An optical sensor has to tell a controller which of 23 vials stands under a needle, and where the tray's home is. The part that it reads turns with the tray at up to 180°/s, in steps of 0.45°, and sits on a pulley's 55 mm flange, round a 20 mm hub, on three M2.5 threads at 16 mm radius (60°, 180° and 300° from the hub's set screw, where home belongs). The sensor's beam crosses at 31 mm radius, in a slot 6 mm wide whose floor stands at 35 mm. Seen from above and counted counter-clockwise from home, the vials come at 27.2° and every 13.3° up to 266.6°, then at 287.3° and every 16.5° up to 336.8°. Solvent vapour is present. The yearly need is 600.

The sensor needs an opaque, flat edge that solvent can't attack, so this is a disc of 0.5 mm stainless steel. Laser cutting places all 24 slits, the bore and the screw holes in one go, and 600 a year don't pay for a stamping tool.

Each vial has a slit 1 mm wide. At 31 mm radius that is 1.85°, or four motor steps, so the controller can find both edges and stop in the middle. Home is 4 mm wide, 7.4°, and can't be taken for a vial.

The slits are 3.5 mm long, centred on the beam. The disc's radius of 34 mm leaves 1 mm to the sensor's floor, and a closed rim of 1.25 mm outside the slits, so there are no loose teeth to bend. The bore of 20.3 mm centres the disc on the hub. The 2.9 mm holes clamp it, but their play of 0.2 mm at 16 mm radius lets it sit 0.7° out, or one and a half motor steps. So each tower's offset must be set once, with a vial under the needle, and kept in the controller.

The three even holes also let the disc on in five wrong ways: turned by 120° or 240°, upside down, or both. Turned, it puts home a third of a turn out. Upside down, its first slit comes at 23.2° instead of 27.2°, and the needle comes down 4° off the vial's middle. So the same laser engraves the word TOP on the upper face, just inside the home slit, 3 mm high and 0.05 mm deep. The disc goes on with that face up and home in line with the hub's set screw. The word shows the right way but doesn't bar the others, so the fitter has to look.

The model, in CadQuery:

```python
"""Slit disc."""

import math
import cadquery as cq

sample_count = 19
sample_start = 27.2
sample_pitch = 13.3
wash_count = 4
wash_start = 287.3
wash_pitch = 16.5
sample_angles = [sample_start + k * sample_pitch for k in range(sample_count)]
wash_angles = [wash_start + k * wash_pitch for k in range(wash_count)]
hub_boss_d = 20
disc_r, disc_t, slit_r, disc_screw_r = 34, 0.5, 31, 16
top_r, top_depth = 26.5, 0.05
# Strokes of the word TOP, read with home at the top: middle (along, up), width and height
top_strokes = [(-2.6, 1.25, 2, 0.5), (-2.6, 0, 0.5, 3),
               (-0.75, 0, 0.5, 3), (0.75, 0, 0.5, 3), (0, 1.25, 2, 0.5), (0, -1.25, 2, 0.5),
               (1.85, 0, 0.5, 3), (2.6, 1.25, 2, 0.5), (2.6, -0.25, 2, 0.5), (3.35, 0.5, 0.5, 2)]
clearance = {2: 2.4, 2.5: 2.9, 3: 3.4, 4: 4.5}


def polar(r, degrees):
    return r * math.cos(math.radians(degrees)), r * math.sin(math.radians(degrees))


def ring_of(r, count, start=0):
    return [polar(r, start + 360 * k / count) for k in range(count)]


disc_screws = ring_of(disc_screw_r, 3, 60)


def slit_outlines():
    """Angle and width of each slit; the wide one marks home."""
    return [(0, 4)] + [(a, 1) for a in sample_angles + wash_angles]


disc = (
    cq.Workplane("XY")
    .circle(disc_r)
    .circle(hub_boss_d / 2 + 0.15)
    .pushPoints(disc_screws)
    .circle(clearance[2.5] / 2)
    .extrude(disc_t)
)
for angle, width in slit_outlines():
    slit = (
        cq.Workplane("XY")
        .center(slit_r, 0)
        .rect(3.5, width)
        .extrude(disc_t)
        .rotate((0, 0, 0), (0, 0, 1), angle)
    )
    disc = disc.cut(slit)

# the word TOP, engraved in the upper face just inside the home slit
for along, up, width, height in top_strokes:
    stroke = (
        cq.Workplane("XY", origin=(top_r + up, -along, disc_t))
        .rect(height, width)
        .extrude(-top_depth)
    )
    disc = disc.cut(stroke)

result = disc
```
